This frame closes the top of an indoor cleaning robot and carries its lids and sensors. We need 300 a year. Datum: the robot's centre, z = 0 on the frame's upper face, where the rim's ledge lies; x left, y rear.

- Posts stand outside x = ±205, with M5 screws at y = ±74, z = −111.
- Tanks and a screen pass through x ±185, y −108 to 70; a tank's lid needs x −156 to 14, y 122 to 206.
- Lid hinges: (±162, −138). Hatch hinges: (−50, 266), (30, 266).
- Lid latches: (60, 92), (33, 125). Lidar: (109, 171). Camera's back: y = −252, z = −25 to −1.
- Stop switch: (0, −184), 38 mm clear.
- Fixed panels, M3 screws from below: (±195, −130), (±90, −224), (195, 130), (173, 201), (72, 225).

The open lid's stops press up with 110 N each at x = ±187 to ±199, y = −35 to −13. A hand leaning on the shut lid presses down with 200 N. On the centre line the rim leaves room to y = ±285. The air is damp.

One 2 mm sheet of 5052 aluminium, laser-cut and folded, puts all hinge, sensor and panel holes in one blank, so they stay in register. It doesn't rust in damp air.

The two openings, 374 × 184 and 178 × 95 mm, leave little sheet, so the stiffness comes from flanges folded down along both sides. They are 24 mm deep at their ends and 125 mm deep from post to post, where the M5 screws lie. Clinch nuts there let the screws go in from outside.

Beside the lid opening an 18 mm strip remains. The lid's stop presses about 8 mm from the fold: 110 × 8 = 880 N mm over some 38 mm of sheet gives about 35 MPa, which is low for this alloy.

A tongue runs back to y = 278 for the hatch hinges. At the front a 90 mm wide tab folds down for the camera.

CAD program (CadQuery, mm):

```python
"""Top frame. Here z counts from the floor: the brief's z = 0 lies at 649."""

import math
import cadquery as cq

SIDES = (1, -1)


def cos(angle):
    return math.cos(math.radians(angle))


def tan(angle):
    return math.tan(math.radians(angle))


END_R = 1700
SKIN = 3  # wall of the formed covers
TOP_Z = 660
WELL = (211, 239, 239, 83, 3000)  # opening for the black panels
WELL_DEPTH = 8
SEAM_Y = 111
TURRET = (109, 171)
STOP_Y = -184
CLEAR = {3: 3.4, 4: 4.5, 5: 5.5, 6: 6.6}  # clearance holes
CLINCH = {4: (5.4, 7.9, 2), 5: (6.4, 8.7, 2), 6: (8.7, 11, 4)}  # self-clinching nuts: hole, body, height
THIN = 2
POST_X = 205
POST_Y = 92
TIE_Y, TIE_Z = 74, (414, 538)  # screws of the shelf and of the top frame
FRAME_Z = TOP_Z - WELL_DEPTH - SKIN - THIN
LID_WELL, HATCH_WELL = ((-187, 187), (-112, 72)), ((-160, 18), (113, 208))
PIVOT_Z = 647.5
HINGE_BACK = 27
HINGE_OPEN = 95
HINGE_HOLES = (15, 4)
HINGE_ARM = -105  # bearing of the gooseneck's arm when shut
LID_HINGES, HATCH_HINGES = [(s * 162, -SEAM_Y - HINGE_BACK) for s in SIDES], [(x, WELL[2] + HINGE_BACK) for x in (-50, 30)]
HINGE_WAY = (14, (29, 61), 3.5)  # opening for a gooseneck of the hatch: width, reach from the pivot, corner radius
FRAME_TONGUE = [(145, 222), (66, 278)]  # under the rear brow, it carries the hatch's hinges
LATCHES, FRAME_RIB = [(60, 92), (33, 125)], (160, 24)  # rib: reach, depth at its end
FRONT_PANEL_SCREWS = [(s * x, y) for s in SIDES for x, y in ((195, -130), (90, -224))]
TURRET_PANEL_SCREWS = [(195, 130), (173, 201), (72, 225)]
CAMERA_Y, CAMERA_HOLES, LIDAR_HOLES = -252, [(s * 22.5, 632) for s in SIDES], [(s * 18, 0) for s in SIDES]
STOP_SEAT = (38, 3)  # counterbore for the switch's nut in the panel above: diameter, depth; the frame's through hole has the same diameter


def block(x, y, z):
    """A box between three pairs of coordinates."""
    size = [abs(b - a) for a, b in (x, y, z)]
    return cq.Workplane("XY", origin=(min(x), min(y), min(z))).box(*size, centered=False)


def corner_of(size, reach):
    """Centre of a plan's corner, and the bearings at which it meets the side and the end."""
    half, _, _, r, side_r = size
    end, side = cq.Vector(0, reach - END_R, 0), cq.Vector(half - side_r, 0, 0)
    way, apart = (side - end).normalized(), (side - end).Length
    along = ((END_R - r) ** 2 - (side_r - r) ** 2 + apart**2) / (2 * apart)
    centre = end + way * along + cq.Vector(way.y, -way.x, 0) * math.sqrt((END_R - r) ** 2 - along**2)
    return centre, (centre - side).normalized(), (centre - end).normalized()


def plan(size, z=0, by=0):
    """The rounded outline at height z, drawn in by so much."""
    half, front, rear, r, _ = size
    points = []
    for sx, sy, reach in ((1, 1, rear), (-1, 1, rear), (-1, -1, front), (1, -1, front)):
        centre, side, end = corner_of(size, reach)
        arc = [centre + way * (r - by) for way in (side, (side + end).normalized(), end)][:: sx * sy]
        following = (0, reach - by) if sx * sy > 0 else (half - by, 0)
        points += [(sx * x, sy * y) for x, y in [*[(p.x, p.y) for p in arc], following]]
    outline = cq.Workplane("XY", origin=(0, 0, z)).moveTo(*points[0])
    for k in range(0, 16, 2):
        outline = outline.threePointArc(points[k + 1], points[(k + 2) % 16])
    return outline.close()


def pair(at, dx=0, dy=0):
    return [(at[0] + s * dx, at[1] + s * dy) for s in SIDES]


def about(at, points):
    return [(at[0] + x, at[1] + y) for x, y in points]


def grown(limits, by):
    return limits[0] - by, limits[1] + by


def bend(plane, edge, top, way, length, t):
    """A sheet metal bend with an inside radius of t. Its outer faces would meet at edge and top; one leg runs along way, the other down."""
    x, z, k = edge + way * 2 * t, top - 2 * t, math.sqrt(0.5)
    return (
        cq.Workplane(plane)
        .moveTo(edge, z)
        .threePointArc((x - way * 2 * t * k, z + 2 * t * k), (x, top))
        .lineTo(x, top - t)
        .threePointArc((x - way * t * k, z + t * k), (edge + way * t, z))
        .close()
        .extrude(length / 2, both=True)
    )


def opening(x, y, r):
    """A cutter through the top sheet, with round corners."""
    return block(x, y, (FRAME_Z, FRAME_Z + THIN)).edges("|Z").fillet(r)


def holes(points, d):
    """Cutters for round holes through the top sheet."""
    return cq.Workplane("XY", origin=(0, 0, FRAME_Z)).pushPoints(points).circle(d / 2).extrude(THIN)


def hinge_screws(hinges, way):
    return [p for x, y in hinges for p in pair((x, y + way * HINGE_HOLES[1]), HINGE_HOLES[0])]


HINGE_STOP = (PIVOT_Z - FRAME_Z + 2 / cos(HINGE_ARM + HINGE_OPEN)) / tan(-HINGE_ARM - HINGE_OPEN)  # the edge that the open hatch's arm meets
HINGE_SCREWS = hinge_screws(LID_HINGES, 1) + hinge_screws(HATCH_HINGES, -1)


def make_top_frame():
    t, x, top = THIN, POST_X - 2 * THIN, FRAME_Z + THIN
    wide, (reach, deep), low = POST_Y - 2, FRAME_RIB, TIE_Z[1] - 14

    frame = plan(WELL, top, by=4).extrude(-t).intersect(block((-x, x), (-300, 300), (0, TOP_Z)))
    tongue = (
        cq.Workplane("XY", origin=(0, 0, FRAME_Z))
        .polyline([*FRAME_TONGUE, *[(-px, py) for px, py in FRAME_TONGUE[::-1]]])
        .close()
        .extrude(t)
        .edges("|Z and >Y")
        .fillet(8)
    )
    frame = frame.union(tongue)

    frame = (
        frame.union(block((-45, 45), (-220, CAMERA_Y + 2 * t), (FRAME_Z, top)))
        .union(bend("YZ", CAMERA_Y, top, 1, 90, t))
        .union(block((-45, 45), (CAMERA_Y, CAMERA_Y + t), (620, top - 2 * t)).edges("|Y and <Z").fillet(4))
    )

    rib = (
        cq.Workplane("YZ", origin=(POST_X - t, 0, 0))
        .polyline([(-reach, top - 2 * t), (reach, top - 2 * t), (reach, top - deep), (wide, low), (-wide, low), (-reach, top - deep)])
        .close()
        .extrude(t)
        .edges("|X")
        .edges("not >Z")
        .fillet(6)
    )
    side = bend("XZ", POST_X, top, -1, 2 * reach, t).union(rib)
    frame = frame.union(side).union(side.mirror("YZ"))

    frame = frame.cut(cq.Workplane("YZ").pushPoints(pair((0, TIE_Z[1]), TIE_Y)).circle(CLINCH[5][0] / 2).extrude(POST_X, both=True))
    frame = frame.cut(cq.Workplane("XZ", origin=(0, CAMERA_Y, 0)).pushPoints(CAMERA_HOLES).circle(CLEAR[3] / 2).extrude(-t))

    frame = frame.cut(opening(*LID_WELL, 6)).cut(opening(*HATCH_WELL, 20))
    width, (near, far), r = HINGE_WAY
    for hx, hy in HATCH_HINGES:
        frame = frame.cut(opening(grown((hx, hx), width / 2), (hy - far, hy - near), r))
    for hinges, way, length in ((LID_HINGES, 1, HINGE_BACK + 5), (HATCH_HINGES, -1, HINGE_STOP)):
        for hx, hy in hinges:
            frame = frame.cut(opening((hx - 9.5, hx + 9.5), (hy - way * 6, hy + way * length), 2))

    screws = FRONT_PANEL_SCREWS + TURRET_PANEL_SCREWS + HINGE_SCREWS + about(TURRET, LIDAR_HOLES) + about((0, 11), LATCHES)
    return (
        frame.cut(holes([(0, STOP_Y)], STOP_SEAT[0]))
        .cut(holes([TURRET], 16))
        .cut(holes(LATCHES, 8.3))
        .cut(holes(screws, CLEAR[3]))
    )


result = make_top_frame()
```
